Design the large gear that swings a walking robot's leg sideways at the hip. Two are needed a year. It runs dry, indoors, and should be light and quiet.

Datum: its seat on the leg's carrier, square to the axis.

- Pinion: steel, 10 teeth, module 1, 20 degrees, profile shift +0.4, at 30.4 mm centres. Its teeth extend from 1 mm below the seat to 15.5 mm above. Reduction 5:1.
- Carrier: a 9 mm centring hole, 2 mm deep; four M3 screws on a 26 mm circle; two 4 mm spring pins, 12 mm either side of the axis, midway between screws and standing 6 mm above the seat.
- A 6 mm axle enters from above and is held by a 2 mm cross pin 17 mm above the seat.
- A fixed plate lies 21.5 mm above the seat.
- Torque: 4.2 N m on one leg, 5.3 N m at the drive's peak.

Acetal runs dry against steel and weighs little, but its teeth set the width. At 4.2 N m the tooth force is 4.2 / 0.025 = 168 N. A 15 mm face with a form factor of 0.41 sees 27 MPa at the roots, or 34 MPa at the drive's peak, and the pinion still covers it fully.

The wheel is turned from bar and hobbed with 50 unshifted teeth. A recess 37 mm across leaves a 5 mm web, which saves weight and gives the screws' nuts a flat seat. The 16 mm hub stands 20 mm high, 1.5 mm short of the fixed plate, and holds the axle and its cross pin.

An 8.97 mm spigot, 1.8 mm long, centres the wheel. The screws only clamp it. Torque goes through the two 4 mm pins without play: 5.3 / 0.024 = 220 N each, or 11 MPa on the web.

The part in CadQuery (millimetres):

```python
"""Roll wheel."""

from math import acos, cos, pi, radians, sin, tan
import cadquery as cq

BREAK = 0.3  # lead-in on turned ends
MODULE = 1
PRESSURE = 20
WHEEL_TEETH = 50
WHEEL_D = MODULE * (WHEEL_TEETH + 2)
WHEEL_HUB = 16
WHEEL_BACKLASH = 0.05
WHEEL_RECESS = 37
WHEEL_WEB = 5
WHEEL_PCD = 26
WHEEL_HOLE = 3.1
CROSS_PIN = 2  # a spring pin through the hub and the axle
ROLL_WHEEL_FACE = 15
ROLL_WHEEL_L = 20
ROLL_WHEEL_PIN_Z = 17
ROLL_DOWEL = 4
ROLL_DOWEL_X = 12
AXLE = 6
BUSH_D = 9
SPIGOT_L, SPIGOT_PLAY = 1.8, 0.03  # the spigot in the carrier's centring hole


def toothed(teeth, shift, outside, backlash):
    """An involute wheel with a tooth on +x."""
    pitch, alpha = MODULE * teeth / 2, radians(PRESSURE)
    base, root, tip = pitch * cos(alpha), pitch - MODULE * (1.25 - shift), outside / 2
    thick = MODULE * (pi / 2 + 2 * shift * tan(alpha)) - backlash

    def flank(r):
        a = acos(min(base / r, 1))
        return thick / (2 * pitch) + tan(alpha) - alpha - tan(a) + a

    def polar(r, a):
        return r * cos(a), r * sin(a)

    step = 2 * pi / teeth
    radii = [root + (tip - root) * f for f in (0, 0.15, 0.4, 0.7, 1)]
    wheel = cq.Workplane("XY").moveTo(*polar(root, -flank(root)))
    for k in range(teeth):
        rising = [polar(r, k * step - flank(r)) for r in radii]
        falling = [polar(r, k * step + flank(r)) for r in reversed(radii)]
        wheel = (
            wheel.spline(rising[1:], includeCurrent=True)
            .threePointArc(polar(tip, k * step), falling[0])
            .spline(falling[1:], includeCurrent=True)
            .threePointArc(polar(root, (k + 0.5) * step), polar(root, (k + 1) * step - flank(root)))
        )
    return wheel.close()


face = ROLL_WHEEL_FACE
length = ROLL_WHEEL_L
pin_z = ROLL_WHEEL_PIN_Z

recess = cq.Workplane("XY", origin=(0, 0, WHEEL_WEB)).circle(WHEEL_RECESS / 2).extrude(face - WHEEL_WEB)
hub = cq.Workplane("XY").circle(WHEEL_HUB / 2).extrude(length)
spigot = cq.Workplane("XY").circle((BUSH_D - SPIGOT_PLAY) / 2).extrude(-SPIGOT_L)
bore = cq.Workplane("XY").circle(AXLE / 2).extrude(2 * length, both=True)

wheel = (
    toothed(WHEEL_TEETH, 0, WHEEL_D, WHEEL_BACKLASH)
    .extrude(face)
    .cut(recess)
    .union(hub)
    .union(spigot)
    .cut(bore)
    .faces("<Z or >Z")
    .edges()
    .chamfer(BREAK)
)

holes = (
    cq.Workplane("XY")
    .polarArray(WHEEL_PCD / 2, 45, 360, 4)
    .circle(WHEEL_HOLE / 2)
    .extrude(length, both=True)
)
cross_pin = cq.Workplane("YZ", origin=(0, 0, pin_z)).circle(CROSS_PIN / 2).extrude(WHEEL_HUB, both=True)
dowels = (
    cq.Workplane("XY")
    .pushPoints([(0, -ROLL_DOWEL_X), (0, ROLL_DOWEL_X)])
    .circle(ROLL_DOWEL / 2)
    .extrude(length, both=True)
)

result = wheel.cut(holes).cut(cross_pin).cut(dowels)
```
